- This piece is the visible neck of a toy puppy and the bearing on which its head turns, 10 degrees each way, about twice a second.
- Heights are from the chest deck on the neck's axis. The deck leans 8 degrees, falling toward the front.
- The head's floor is 1.6 mm thick, with its underside at 4.4 mm and a 17.3 mm hole.
- A fixed fork sits above. Its flat underside is at 9.3 mm, and its 17.1 mm socket reaches down to 6.2 mm.
- Two fork bosses, up to 4.3 mm across and 4.9 mm either side of the axis, run down inside to the deck. Screws from below draw fork and deck together.
- Four wires leave sideways through a 3.6 mm silicone tube centred at 8.7 mm, 50 degrees forward of straight left.
- Load: a 70 N pull on the head, any way. Head twists go into the fork.
- Dry indoor use; 100,000 a year.

Bearing, spacer and wire passage can be one hollow ABS moulding that opens along the neck's axis. It needs no screws of its own, because fork and deck clamp it.

The journal is 17 mm across and 5.1 mm high, which leaves 0.3 mm of running play in the head. Below it, a cone widens from 22.4 mm to about 27 mm at the deck. Its top forms a shoulder at 4.2 mm. With the fork's socket at 6.2 mm, the 1.6 mm floor has a 2.0 mm gap to turn in. A sideways pull of 70 N presses the journal at 70 / (17 x 1.6) = 2.6 MPa.

The bore is 14.4 mm at the top. The bosses reach 7.05 mm from the axis, so they just pass. The cone is hollow underneath, and its foot is cut to the deck's 8 degrees.

The wire notch is 3.4 mm wide and open at the top. It grips the tube and needs no side core.

CAD program (CadQuery, mm):

```python
"""Collar, drawn where it sits in the puppy: the neck's axis is x = 0, y = -28, and the brief's height 0 is z = 75.2. -y is the front, +x the puppy's left."""

import math
import cadquery as cq

RIB_DRAFT = 0.6
STRETCH = 0.95  # rubber's size against what it sits on or in
HEAD_SPLIT = -28
NECK_Y = HEAD_SPLIT
NECK_JOURNAL = 17
NECK_FLOOR = 79.6
DECK_Z = 75.2
DECK_LEAN = 8
GROMMET, GROMMET_Z, GROMMET_ANGLE = (3.6, 2.4, 3), 83.9, -50  # squeezed in the neck's side, it closes on the four wires of the neck lead
COLLAR = [(15, 72.5), (11.2, NECK_FLOOR - 0.2)]
FORK_Z = 84.5

DECK_NORMAL = cq.Vector(0, -math.sin(math.radians(DECK_LEAN)), math.cos(math.radians(DECK_LEAN)))


def above_deck():
    plane = cq.Plane(origin=(0, NECK_Y, DECK_Z), xDir=(1, 0, 0), normal=DECK_NORMAL)
    return cq.Workplane(plane).rect(300, 300).extrude(300)


GROMMET_WAY = cq.Vector(math.cos(math.radians(GROMMET_ANGLE)), math.sin(math.radians(GROMMET_ANGLE)), 0)
GROMMET_AT = cq.Vector(0, NECK_Y, GROMMET_Z) + GROMMET_WAY * (NECK_JOURNAL / 2 - GROMMET[2] / 2)


def neck_window():
    """The neck lead leaves sideways. Collar and fork each have a notch, open that way, and hold its grommet between them."""
    plane = cq.Plane(origin=GROMMET_AT - GROMMET_WAY * 3, xDir=(0, 0, 1), normal=GROMMET_WAY)
    width = GROMMET[0] * STRETCH
    return cq.Workplane(plane).center(2.5, 0).slot2D(5 + width, width).extrude(8)


(r0, z0), (r1, z1), journal = *COLLAR, NECK_JOURNAL / 2
bore = (NECK_JOURNAL - 2.6) / 2
bore_floor = z1 - 1.3
bore_wide = bore + (FORK_Z - bore_floor) * math.tan(math.radians(RIB_DRAFT))

result = (
    cq.Workplane("XZ", origin=(0, NECK_Y, 0))
    .polyline([
        (r0, z0), (r1, z1), (journal, z1), (journal - 0.05, FORK_Z - 0.3), (journal - 0.35, FORK_Z), (bore, FORK_Z),
        (bore_wide, bore_floor), (r1 - 0.9, bore_floor), (r0 - 1.6, z0),
    ])
    .close()
    .revolve(360, (0, 0, 0), (0, 1, 0))
    .intersect(above_deck())
    .cut(neck_window())
)
```
